- What it does: rear half of a blue shoulder housing on a toy robot. The housing swings on the torso, and the arm lifts in it.
- Datum: the swing axis, at the housing's inner end. The front half meets this one in the plane through that axis.
- Torso socket, inward from the datum: bore 14.3 mm to 2.3 mm deep, groove 18.1 mm across to 5.4 mm, then a 16.5 mm bore for a 14 x 1.5 mm O-ring.
- Arm: its hinge runs fore and aft, 15.2 mm out. The eye is 10 mm thick, 7 mm in radius, with a 6.8 mm bore. It lifts from -10 to 90 degrees.
- A 6 x 2 mm O-ring beside the eye, on this side, gives the friction when squeezed to 1.65 mm.
- The front half has a boss for a 2 mm screw on the hinge axis, and a 3.1 mm socket 8.2 mm above the swing axis and 5.8 mm out.
- Loads: 2 N m on either joint.
- 100,000 a year; no screws to be seen from the front.

The hinge needs a pin and the halves need a screw, so one feature does both. A tube for the screw stands on the hinge axis. It is 6.4 mm across at its end and reaches 4.8 mm past the parting plane, through the arm's eye. The screw goes in from behind, down a well.

At the tube's root a 10.4 mm boss ends 6.65 mm from the parting plane. The eye's face lies at 5 mm, which leaves the 1.65 mm that the O-ring needs.

One screw would let the halves turn on each other, so a 3 mm peg enters the front half's socket, 12.5 mm from the screw. The slot for the arm is cut so that its ends stop the lift.

Half of the swing spigot is moulded on, 14 mm across with a 2 mm wall. Its flange is 2.85 mm thick, and a low bead holds the O-ring. The shell is 1.7 mm ABS from a two-plate mould, sprayed blue on the outside only. Under the two raised steps on its top and back, a room that didn't follow them would leave the wall 2.4 and 3.1 mm thick. Such a wall shrinks unevenly, and can sink or warp. So the core rises by 0.7 mm under the lower step and by 1.4 mm under the upper one, which leaves 1.7 mm there too. It rises 1.7 mm inside each step's edge, so that the wall isn't thinned at the corners.

The part in FreeCAD (millimetres):

```python
"""Left shoulder rear. The origin is the brief's datum: x runs down, y outward along the swing axis, and z = 0 is the plane where the halves meet.
The half is built toward +z and mirrored at the end, so that the finished piece lies toward -z, which is the rear."""

import math
import FreeCAD as App
import Part
from FreeCAD import Vector

WALL = 1.7
DRAFT, RIB_DRAFT = 1, 0.6  # degrees
PLAY = 0.25  # between mouldings that move
LEAD_IN = 0.4
FAR = 32  # above the highest shell

# A thread-forming screw: the diameters of its well, the tube round that, the boss and the clearance hole
SMALL_WELL, SMALL_TUBE, SMALL_BOSS, SMALL_CLEAR = 4.2, 6.4, 4, 2.2
NEST, FLOOR = 1.2, 1.6  # a boss nests in the end of the tube opposite; the floor of the well lies under the screw's head
PEG_D, PEG_NEST = 3, 2.2  # a peg clocks two halves that have only one screw
HINGE_RING_D, HINGE_CORD, HINGE_SQUEEZED = 6, 2, 1.65  # stretched over the tube that the hinge turns on
SPIGOT_WALL = 2
FLANGE_FROM, FLANGE_TO, FLANGE_RISE = 2.45, 3.9, 1.8  # along the spigot from its root
BEAD_FROM = 6
SPIGOT_L = 6.6
SHOULDER_LONGER = 1.4  # a shoulder has a thicker flange
SHOULDER_D = 14
LIFT_OUT = 15.2  # from the shoulder's root to the lift hinge
LIFT_RANGE = (-10, 90)
SHOULDER = ((0, -14, 13.4, 14.4, 2.6, 4.8), (3, -14.6, 13.9, 15.1, 2.6, 5), (12, -15.4, 13.9, 15.6, 2.7, 5.2), (20, -15.4, 12.4, 15.3, 2.7, 4.6), (25, -13.8, 8.8, 13.4, 2.6, 3.4), (27.8, -9.8, 3.2, 9.6, 2.5, 2.7))
SHOULDER_PEG = (-8.2, 5.8, 0)
SHOULDER_BEVEL = ((14.1, 9), (8.3, 16.2))  # (x, z) of the facet along its lower edge
SHOULDER_PAD, SHOULDER_PAD_RISE = ((-20, 3.4), (6.4, 3.4, 7), (6.4, 22.8, 7), (-20, 22.8)), 0.7
SHOULDER_INSET, SHOULDER_INSET_RISE = ((-21, 6.4), (3.4, 6.4, 4.5), (3.4, 19.8, 4.5), (-21, 19.8)), 1.4
EYE_HALF, EYE_R, NECK_CORNER = 5, 7, 3.8  # the upper arm's tongue in the shoulder


def slope(degrees):
    return math.tan(math.radians(degrees))


def sin(degrees):
    return math.sin(math.radians(degrees))


def cos(degrees):
    return math.cos(math.radians(degrees))


def faired(rows, count=241):
    """Many rows at even steps, on curves that pass through the given ones and never overshoot them."""
    steps = [math.hypot(b[0] - a[0], max(abs(v - u) for u, v in zip(a[1:4], b[1:4]))) for a, b in zip(rows, rows[1:])]
    rates = [[(v - u) / h for u, v in zip(a, b)] for a, b, h in zip(rows, rows[1:], steps)]
    slopes = [rates[0], *([2 * p * q / (p + q) if p * q > 0 else 0 for p, q in zip(a, b)] for a, b in zip(rates, rates[1:])), rates[-1]]
    run, out = [sum(steps[:i]) for i in range(len(steps) + 1)], []
    for s in [run[-1] * i / (count - 1) for i in range(count)]:
        k = min(sum(r <= s for r in run), len(steps)) - 1
        t, h = (s - run[k]) / steps[k], steps[k]
        out.append([(1 + 2 * t) * (1 - t) ** 2 * a + t * (1 - t) ** 2 * h * p + t * t * (3 - 2 * t) * b + t * t * (t - 1) * h * q
                    for a, b, p, q in zip(rows[k], rows[k + 1], slopes[k], slopes[k + 1])])
    return out


def row_at(rows, y):
    k = min(max(sum(row[0] <= y for row in rows), 1), len(rows) - 1)
    t = min(max((y - rows[k - 1][0]) / (rows[k][0] - rows[k - 1][0]), 0), 1)
    return [a + t * (b - a) for a, b in zip(rows[k - 1], rows[k])]


def grown(rows, grow):
    """The rows of the form that lies by grow outside the given one (inside, if negative)."""
    table = faired(rows)
    y0, y1 = rows[0][0], rows[-1][0]
    new0, new1 = y0 - grow, y1 + grow
    pick, out = max if grow > 0 else min, []
    for row in table[::12]:
        y = new0 + (row[0] - y0) * (new1 - new0) / (y1 - y0)
        ball = [(row_at(table, y + grow * sin(a)), grow * cos(a)) for a in range(-90, 91, 3)]
        x0, x1, high = [way * pick(way * near[i] + reach for near, reach in ball) for i, way in ((1, -1), (2, 1), (3, 1))]
        out.append((y, x0, x1, high, *row_at(table, y)[4:]))
    return out


def arch(row, lean, rake):
    """One section: from x0 over the top to x1. Its feet lean in, and its plane is raked, for draft."""
    y, x0, x1, high, *fullness = row
    points = []
    for turn in (0, 6, *range(18, 163, 18), 174, 180):
        power = 2 / (fullness[turn > 90] if turn != 90 else sum(fullness) / 2)
        swell = 3 / (2 + sin(72) ** power)
        z = high * swell * sin(min(turn, 180 - turn)) ** power
        out = math.copysign(min(swell * sin(abs(90 - turn)) ** power, 1), turn - 90)
        points.append(Vector((x0 + x1) / 2 + ((x1 - x0) / 2 - lean * z) * out, y - rake * z, z))
    curve = Part.BSplineCurve()
    curve.buildFromPolesMultsKnots(points, [4] + [1] * 9 + [4], [float(i) for i in range(11)], False, 3)
    return curve.toShape()


def body(rows, grow=0):
    """Half of a sculpted form, standing on z = 0, smooth through its rows."""
    rows, sections = grown(rows, grow), []
    for k, row in enumerate(rows):
        a, b = rows[max(k - 1, 0)], rows[min(k + 1, len(rows) - 1)]
        steep = min(math.hypot(1, max(abs(b[1] - a[1]), abs(b[2] - a[2])) / (b[0] - a[0])), 3)
        sections.append(arch(row, slope(1.5 * DRAFT) * steep, slope(DRAFT) * (2 * k / (len(rows) - 1) - 1)))
    skin = Part.makeLoft([Part.Wire([section]) for section in sections], False, False, False, 8)
    ends = []
    for section in (sections[0], sections[-1]):
        chord = Part.makeLine(section.Vertexes[0].Point, section.Vertexes[-1].Point)
        ends.append(Part.Face(Part.Wire([section, chord])))
    rim = [edge for edge in skin.Edges if abs(edge.CenterOfMass.z) < 1e-4]
    (a0, a1), (b0, b1) = [sorted((v.Point for v in edge.Vertexes), key=lambda p: p.y) for edge in rim]
    base = Part.Face(Part.Wire([rim[0], Part.makeLine(a1, b1), rim[1], Part.makeLine(b0, a0)]))
    shell = Part.makeCompound([*skin.Faces, *ends, base])
    shell.sewShape(1e-4)
    return Part.Solid(shell.Shells[0])


def offset_corners(points, grow):
    """The corners of an outline moved outward."""
    flat = [Vector(p[0], p[1], 0) for p in points]
    turning = math.copysign(1, sum(a.cross(b).z for a, b in zip(flat, flat[1:] + flat[:1])))
    out = []
    for k, here in enumerate(flat):
        ways = [(flat[(i + 1) % len(flat)] - flat[i]).normalize() for i in (k - 1, k)]
        first, second = [Vector(way.y, -way.x, 0) * turning for way in ways]
        place = here + (first + second) * (grow / (1 + first.dot(second)))
        radius = points[k][2] if len(points[k]) > 2 else 0
        convex = math.copysign(1, ways[0].cross(ways[1]).z * turning)
        out.append((place.x, place.y, max(radius + grow * convex, 0.2) if radius > 0 else 0))
    return out


def outline(points, z=0, grow=0):
    """The closed wire of an outline at height z."""
    points = offset_corners(points, grow)
    at = [Vector(p[0], p[1], z) for p in points]
    corners = []
    for k, (_, _, radius) in enumerate(points):
        if radius > 0:
            back, on = [(at[i % len(at)] - at[k]).normalize() for i in (k - 1, k + 1)]
            half = back.getAngle(on) / 2
            start, end = [at[k] + way * (radius / math.tan(half)) for way in (back, on)]
            middle = at[k] + (back + on).normalize() * (radius / math.sin(half) - radius)
            corners.append((start, middle, end))
        else:
            corners.append((at[k],))
    edges = []
    for k, corner in enumerate(corners):
        edges.append(Part.makeLine(corners[k - 1][-1], corner[0]))
        if len(corner) == 3:
            edges.append(Part.Arc(*corner).toShape())
    return Part.Wire(edges)


def prism(points, grow=0):
    """An outline at z = 0 carried to FAR, narrowing by its draft."""
    return Part.makeLoft([outline(points, 0, grow), outline(points, FAR, grow - FAR * slope(RIB_DRAFT))], True, True)


def turned(profile, at, toward=Vector(0, 1, 0)):
    """A profile of (radius, height) revolved about an upright axis; its seam lies toward +y, unless told otherwise."""
    points = [Vector(at[0], at[1], z) + toward * r for r, z in profile]
    return Part.Face(Part.makePolygon(points + points[:1])).revolve(Vector(at[0], at[1], 0), Vector(0, 0, 1), 360)


def half_turned(profile):
    """The upper half of a profile of (radius, height) revolved about -y."""
    points = [Vector(r, -y, 0) for r, y in profile]
    return Part.Face(Part.makePolygon(points + points[:1])).revolve(Vector(0, 0, 0), Vector(0, -1, 0), 180)


def post(at, diameter, z):
    """A round post of that diameter at z, widening toward FAR by its draft."""
    r = diameter / 2
    return turned(((0, z), (r, z), (r + (FAR - z) * slope(RIB_DRAFT), FAR), (0, FAR)), at)


def polar(radius, angle, about=(0, 0)):
    return about[0] + radius * cos(angle), about[1] + radius * sin(angle)


def peg(at, diameter, z):
    """A post that stands out from a shell's inside down to z, where it has that diameter and a lead-in."""
    r = diameter / 2
    return turned(((0, z), (r - LEAD_IN, z), (r, z + 1.5 * LEAD_IN), (r + (FAR - z) * slope(RIB_DRAFT), FAR), (0, FAR)), at, Vector(-1, 0, 0))


def spigot(diameter, longer=0):
    """Half of a flanged spigot that points to -y; its end carries the friction ring behind a low bead."""
    r, flange_to, bead = diameter / 2, FLANGE_TO + longer, BEAD_FROM + longer
    return half_turned(((0, -1.2), (r, -1.2), (r, FLANGE_FROM), (r + FLANGE_RISE, FLANGE_FROM + 0.08), (r + FLANGE_RISE, flange_to - 0.08), (r, flange_to), (r, bead),
                        (r + 0.3, bead + 0.1), (r, SPIGOT_L + longer), (0, SPIGOT_L + longer)))


def spigot_bore(diameter, longer=0):
    r, end = diameter / 2 - SPIGOT_WALL, SPIGOT_L + longer + 1
    return half_turned(((0, -2.6), (r, -2.6), (r, end), (0, end)))


def bevel(sink):
    points = (*SHOULDER_BEVEL, (SHOULDER_BEVEL[1][0], 20), (20, 20), (20, SHOULDER_BEVEL[0][1] - 8.2))
    wire = outline(points, 1, sink).rotated(Vector(0, 0, 0), Vector(1, 0, 0), 90)
    return Part.Face(wire).extrude(Vector(0, 32, 0))


LIFT_SCREW = (0, LIFT_OUT, EYE_HALF - 0.2)

hinge, cheek = LIFT_SCREW[:2], EYE_HALF + HINGE_SQUEEZED
(low, high), gap = LIFT_RANGE, EYE_R + 0.1
first, last = polar(gap, low - 90, hinge), polar(gap, high + 90, hinge)
slot = (polar(24, low, first), first, polar(gap + 0.6, (low + high) / 2 + 180, hinge), last, polar(24, high, last), (28, 42))

form = body(SHOULDER)
skin = form.fuse(body(SHOULDER, SHOULDER_PAD_RISE).common(prism(SHOULDER_PAD))).removeSplitter()
skin = skin.fuse(body(SHOULDER, SHOULDER_INSET_RISE).common(prism(SHOULDER_INSET))).removeSplitter()
skin = skin.cut(bevel(0))
skin = skin.fuse(spigot(SHOULDER_D, SHOULDER_LONGER)).removeSplitter()

room = body(SHOULDER, -WALL)
# The room rises under the pad and the inset, a wall's thickness inside their edges
room = room.fuse(body(SHOULDER, SHOULDER_PAD_RISE - WALL).common(prism(SHOULDER_PAD, -WALL))).removeSplitter()
room = room.fuse(body(SHOULDER, SHOULDER_INSET_RISE - WALL).common(prism(SHOULDER_INSET, -WALL))).removeSplitter()
room = room.cut(bevel(WALL))
sweep = Part.makeLoft([outline(slot, EYE_HALF + PLAY - NECK_CORNER * (1 - sin(a)) if a else 0, NECK_CORNER * (cos(a) - 1)) for a in (0, 1, 30, 55, 75)], True, True)  # the slot's ends stop the arm
room = room.fuse([sweep, spigot_bore(SHOULDER_D, SHOULDER_LONGER)]).removeSplitter()
room = room.cut(post(hinge, HINGE_RING_D + 2 * HINGE_CORD + 0.4, cheek))

# The screw's tube, with the nest for the boss opposite and the well for the head
end = -LIFT_SCREW[2]
swell = (FAR - end) * slope(RIB_DRAFT)
nest, seat = SMALL_BOSS / 2 + 0.08, end + NEST + FLOOR
tube = turned(((0, end), (SMALL_TUBE / 2 - 0.3, end), (SMALL_TUBE / 2, end + 0.6), (SMALL_TUBE / 2 + swell, FAR), (0, FAR)), hinge)
socket = turned(((0, end), (nest + 0.2, end), (nest, end + NEST), (SMALL_CLEAR / 2, end + NEST), (SMALL_CLEAR / 2, seat), (0, seat)), hinge)
well = post(hinge, SMALL_WELL, seat)
pin = peg(SHOULDER_PEG, PEG_D, -SHOULDER_PEG[2] - PEG_NEST)

# The tube and the peg end within the thickness of the wall
reach = form.fuse(Part.makeBox(16, 17, 6, Vector(-11, 3, -6))).removeSplitter()
shell = skin.cut(room)
shell = shell.fuse([tube.common(reach), pin.common(reach)]).removeSplitter()
shell = shell.cut(socket).cut(well).removeSplitter()

result = shell.mirror(Vector(0, 0, 0), Vector(0, 0, 1))
Part.show(result)
```
